Inside a round floating hull, this part carries the battery at the lowest possible place. Datum: hull centre, on the tops of four posts.

- The posts stand at x = ±72 and y = ±42 mm and have M4 threads. The hull is printed, so their places vary by a few tenths. Pillars with M4 studs, 7 mm across flats, clamp this part down.
- The battery is 145 x 49 x 26 mm and weighs 0.4 kg. It must stay put when the robot is turned over.
- It is held by two straps, 20 mm wide and 1.5 mm thick.
- The bowl of the hull leaves a circle 192 mm across at this level. A leak sensor stands beyond y = -56 mm.
- Weight down here steadies the hull: up to 0.45 kg is welcome.
- Chlorinated water may leak in.
- Five a year.

Weight is useful here, so I choose steel over aluminium: a plate of 164 x 104 x 3 mm weighs 0.39 kg, three times as much as aluminium of the same size. Stainless 304, passivated, stands an occasional leak. It is a flat laser-cut part with no bends.

The corners have a 10 mm radius. Square ones would reach 97 mm from the centre and hit the bowl at 96 mm; rounded, they reach 93 mm. The long edges lie at y = ±52 mm, 4 mm short of the leak sensor.

The four holes are 5 mm for M4 studs, which takes up the spread of the printed posts and still leaves the pillars' feet metal to stand on.

Each strap passes through a pair of slots, 26 x 4 mm, at x = ±35 mm. The slots begin 1 mm inside the battery's edge, so the strap pulls straight down its sides.

CAD program (build123d, mm):

```python
"""Keel plate."""

from build123d import *

LOOSE = 5  # M4's clearance hole where a printed piece is in the joint
POST_XY = (144, 84)
KEEL = (164, 104)
KEEL_T = 3
BATTERY = (145, 49, 26)
STRAP_X = 35
STRAP_W = 20


def grid(size):
    return [(x * size[0] / 2, y * size[1] / 2) for x in (-1, 1) for y in (-1, 1)]


with BuildPart() as keel:
    with BuildSketch():
        RectangleRounded(*KEEL, 10)
        with Locations(*grid(POST_XY)):
            Circle(LOOSE / 2, mode=Mode.SUBTRACT)
        with Locations(*grid((2 * STRAP_X, BATTERY[1] + 2))):
            SlotOverall(STRAP_W + 6, 4, mode=Mode.SUBTRACT)
    extrude(amount=KEEL_T)

result = keel.part
```
